Two of these a year anchor a model boat's rudder mounting in its foam hull. The foam bears only about 0.1 MPa in shear, so the pull has to be spread.

Set x = 0 at the transom, positive aft, and z = 0 at the hull's flat bottom. The mounting plate lies against the transom, 6 mm thick. It has a through mortise for each anchor, 6.2 mm wide and 18.2 mm high, starting at z 5.9. The anchor is bonded into a slot that we cut from below and from the transom. There is room for 120 mm forward and 40 mm up.

A knock on the rudder pulls aft with 110 N, at z −9, shared equally by the two. The lower edge meets the water.

Each anchor gets 55 N, and its two side faces pass that to the foam. At 80 × 28 mm the direct shear is 55 / (2 × 80 × 28) = 0.012 MPa. The pull acts 23 mm below the middle of the faces, which adds a turning moment of 1.27 N·m and up to 0.02 MPa at the corners. The sum, near 0.03 MPa, is a third of what the foam bears. Length helps most here, because it resists both the pull and the turning.

Plywood 6 mm thick fits the mortise with 0.1 mm of glue on each side. The shape is flat, so it is laser-cut, and the edges that meet the water are varnished.

A tenon 18 mm high and 6 mm long starts 6 mm above the bottom and ends flush with the plate's far face. The corners that lead into the hull and the plate have 1 mm chamfers.

The model, in FreeCAD:

```python
"""Transom tongue: the anchor, drawn lying flat. x runs aft from the transom, y is the brief's z, and the pad is the mounting plate."""

import FreeCAD as App
import Part
from FreeCAD import Vector

PAD_T = 6
TONGUE_L = 80
TONGUE_H = 28
TENON_Z, TENON_H = 6, 18  # above the bottom; it goes through the pad


def tongue_outline():
    """From the foot of the transom; the corners that lead into hull and pad are chamfered."""
    c = 1
    tenon_top = TENON_Z + TENON_H
    points = [
        Vector(-TONGUE_L + c, 0, 0),
        Vector(0, 0, 0),
        Vector(0, TENON_Z, 0),
        Vector(PAD_T - c, TENON_Z, 0),
        Vector(PAD_T, TENON_Z + c, 0),
        Vector(PAD_T, tenon_top - c, 0),
        Vector(PAD_T - c, tenon_top, 0),
        Vector(0, tenon_top, 0),
        Vector(0, TONGUE_H, 0),
        Vector(-TONGUE_L + c, TONGUE_H, 0),
        Vector(-TONGUE_L, TONGUE_H - c, 0),
        Vector(-TONGUE_L, c, 0),
    ]
    return Part.Face(Part.makePolygon(points + [points[0]]))


tongue = tongue_outline().extrude(Vector(0, 0, PAD_T))

result = tongue
Part.show(result)
```
